Skin for the back of a simulator cab, 20 a year, indoors, no load but knocks. x is from the centreline, z above the hall floor.

It lies on a plate frame tapped M6 at:
- x = 0, ±222, ±444, at z = 1,240 and 1,980
- x = ±490, z = 1,482 and 1,725; also (490, 1,928)
- x = −331, z = 1,296, 1,496 and 1,696
- fan plate: x = −452 and −292, z = 1,740 and 1,947
- hinge strip: x = 385, six from z = 1,272 at 133 mm pitch

The doorway spans x −262 to 318, z 1,272 to 1,938, corners R12. A fan 172 mm high and 150 mm wide, with round ends, sits at (−372, 1,856). Side panels wrap round to x = ±505. A separate louvre panel fills x −452 to 503 below z = 1,226. Floor is at 1,058, roof at 2,008.

The frame behind carries the loads, so 2 mm sheet is enough. I use 5052-H32, laser-cut flat and powder coated, with no folds because the side panels already turn the corners.

The outline is an L. Its main field is 1,008 mm wide and stops 1 mm short of the side panels, the roof line and the louvre panel's top. A narrow leg runs down beside the louvres to 1 mm above the floor, with a 3 mm gap to them. A screw at (−480, 1,072) holds the leg's foot. Without it the foot is 181 mm below the nearest screw, and a pull of about 7 N there bends it 5 mm off the frame. The frame's list has no thread at that point, so I ask its designer for one more M6 there.

The doorway is cut to the frame's own opening. The fan opening is 176 × 154 mm, 2 mm clear of the fan all round.

All 29 holes are 7 mm for M6 screws. Half a millimetre each way takes up the spread of a welded frame, and the same screws hold fan plate and hinge strip through the skin.

The model, in CadQuery:

```python
"""Rear panel, drawn flat: x is from the centreline, y is the height above the hall floor, and z points out of the cab."""

import math

import cadquery as cq

FORK_TUBE = (150, 90, 5, 6)
SKIN = 2
FRAME_TOP = 960
PALLET_T = 8
PALLET_Z = FRAME_TOP + FORK_TUBE[1]
FLOOR = PALLET_Z + PALLET_T
CAB_HALF = 535
CAB_TOP = 2008
WRAP = 30
DOORWAY = (-262, 1272, 318, 1938)
FAN = (-372, 1856)
FAN_D = 172
FAN_W = 150
LOUVRE_PANEL = (-452, FLOOR + 1, 503, 1226)
REAR_SCREWS = [(x, z) for x in range(-444, 445, 222) for z in (1240, 1980)] + [(x, z) for x in (-490, 490) for z in (1482, 1725)]
REAR_SCREWS += [(490, 1928), (-331, 1296), (-331, 1496), (-331, 1696)]
REAR_SCREWS += [(-480, 1072)]  # holds the foot of the leg beside the louvres
FAN_PLATE_SCREWS = [(FAN[0] + x, z) for x in (-80, 80) for z in (1740, 1947)]
STRIP_SCREWS = [(385, z) for z in range(1272, 1938, 133)]


def window(u0, v0, u1, v1, radius):
    return (
        cq.Workplane("XY")
        .center((u0 + u1) / 2, (v0 + v1) / 2)
        .rect(u1 - u0, v1 - v0)
        .extrude(SKIN)
        .edges("|Z")
        .fillet(radius)
    )


def fan_opening(diameter, width, centre=FAN):
    """A round opening with its two sides cut off flat."""
    r, u = diameter / 2, width / 2
    v = math.sqrt(r**2 - u**2)
    return (
        cq.Workplane("XY", origin=(*centre, 0))
        .moveTo(-u, -v)
        .threePointArc((0, -r), (u, -v))
        .lineTo(u, v)
        .threePointArc((0, r), (-u, v))
        .close()
        .extrude(SKIN)
    )


half = CAB_HALF - WRAP - 1
result = (
    cq.Workplane("XY")
    .polyline([(-half, FLOOR + 1), (LOUVRE_PANEL[0] - 3, FLOOR + 1), (LOUVRE_PANEL[0] - 3, LOUVRE_PANEL[3] + 1), (half, LOUVRE_PANEL[3] + 1),
               (half, CAB_TOP - 1), (-half, CAB_TOP - 1)])
    .close()
    .extrude(SKIN)
    .faces(">Z")
    .workplane(origin=(0, 0, 0))
    .pushPoints(REAR_SCREWS + FAN_PLATE_SCREWS + STRIP_SCREWS)
    .hole(7)
    .cut(window(*DOORWAY, 12))
    .cut(fan_opening(FAN_D + 4, FAN_W + 4))
)
```
